- Joins two tubes at right angles in a field launch ramp for a drone. Two facing halves close round them.
- Datum: where the tube axes cross. The joint plane holds both axes.
- Through tube: 22.2 mm across, wall 0.9 mm.
- Ending tube: same section; it starts 31 mm from the datum.
- Each tube has a 4.2 mm hole square to the joint plane, at the datum and 43 mm along the ending tube.
- The opposing half has an M6 thread 21 mm along the ending tube's axis.
- A wing slides over the through tube on the side away from the ending tube. Nothing may stand above the tube there.
- Load: 110 N along the ending tube, plus knocks in transport.
- Wet grass and mud.
- 2,400 a year, and as many opposing halves.

With the opposing halves, 4,800 pieces a year justify a die-casting tool, and one A380 casting can serve both if only the screw hole differs. Everything draws square to the joint plane, with 3° of draft and no slides.

The shell is 2.5 mm thick and 30 mm wide on the through tube, and 2.4 mm thick and 27 mm wide on the ending tube. Its joint face stands 0.5 mm back from the plane, so the halves keep a 1 mm gap and the screw grips the tubes, not metal on metal. Between the tubes the casting is solid, with a 6.4 mm drilled hole and a sunk seat for the M6 head.

Tapered stubs, 4 mm across and 2 mm high, enter the tubes' holes and stop them sliding or turning if the screw loosens. The socket grips 23 mm of the ending tube.

Behind the through tube the shell stops 9.5 mm from its axis. The tube stands 1.6 mm proud, and the wing touches only the tube.

CAD program (FreeCAD, mm):

```python
"""Tee half."""

import math

import FreeCAD as App
import Part
from FreeCAD import Vector

TUBE = 22.225
TEE_WALL, TEE_HALF, TEE_L, TEE_BACK, TEE_GAP, TEE_BOLT, TEE_SEAT, TEE_STOP, TEE_DRAFT, TEE_HOLE = 2.5, 15, 54, 9.5, 0.5, 21, 8, 31, 3, 6.4
STUB_D = 4
STUB_H = 2
STUB_AT = 12
tan = lambda angle: math.tan(math.radians(angle))


def bar(start, end, d):
    way = Vector(*end) - Vector(*start)
    return Part.makeCylinder(d / 2, way.Length, Vector(*start), way)


def tee_form():
    """Half a tee: one tube passes along x, the other ends in it along y. Its back is open, so that the wing slides over it."""
    outside = TUBE / 2 + TEE_WALL

    # The flange shows only beside the tubes, with a drafted round corner on each side
    flange = Part.makeBox(2 * TEE_HALF + 2, TEE_STOP - 3, TEE_WALL, Vector(-TEE_HALF - 1, 0, TEE_GAP))
    corners = [
        Part.makeCone(4, 4 - TEE_WALL * tan(TEE_DRAFT), TEE_WALL, Vector(x, TEE_STOP - 2, TEE_GAP))
        for x in (-TEE_HALF + 3, TEE_HALF - 3)
    ]
    shell = bar((TEE_HALF + 1, 0, 0), (-TEE_HALF - 1, 0, 0), 2 * outside)
    shell = shell.multiFuse([bar((0, TEE_L + 1, 0), (0, 0, 0), 2 * outside - 0.2), flange] + corners)
    shell = shell.removeSplitter()

    # The wedge narrows along y, so it is drawn lying down and then turned upright
    height = outside + 1
    inset = height * tan(TEE_DRAFT)
    plan = Part.makeWedge(
        -TEE_HALF, TEE_GAP, -TEE_L, -TEE_L + inset, -TEE_HALF + inset,
        TEE_HALF, TEE_GAP + height, TEE_BACK, TEE_BACK - inset, TEE_HALF - inset,
    )
    plan.rotate(Vector(0, 0, 0), Vector(1, 0, 0), 90)

    through = bar((TEE_HALF + 5, 0, 0), (-TEE_HALF - 5, 0, 0), TUBE)
    socket = bar((0, TEE_L + 5, 0), (0, TEE_STOP - 2, 0), TUBE)
    beyond = Part.makeBox(4 * TUBE, TEE_L, 4 * TUBE, Vector(-2 * TUBE, TEE_STOP, -2 * TUBE))
    beyond.rotate(Vector(0, TEE_STOP, TUBE / 2), Vector(1, 0, 0), -TEE_DRAFT)
    socket = socket.common(beyond)

    stub = Part.makeCone(STUB_D / 2 - STUB_H * tan(TEE_DRAFT), STUB_D / 2 + tan(TEE_DRAFT), STUB_H + 1, Vector(0, 0, TUBE / 2 - STUB_H))
    recess = Part.makeCone(7.3, 7.3 + 10 * tan(TEE_DRAFT), 10, Vector(0, TEE_BOLT, TEE_SEAT))
    recess = recess.makeFillet(1, [e for e in recess.Edges if e.CenterOfMass.z < TEE_SEAT + 0.01])

    below = [through.cut(stub), socket.cut(stub.translated(Vector(0, TEE_STOP + STUB_AT, 0)))]
    return shell.common(plan), below, [recess]


outer, below, above = tee_form()

result = outer
for hollow in below + above + [bar((0, TEE_BOLT, 0), (0, TEE_BOLT, TEE_SEAT), TEE_HOLE)]:
    result = result.cut(hollow)
result = result.removeSplitter()
Part.show(result)
```
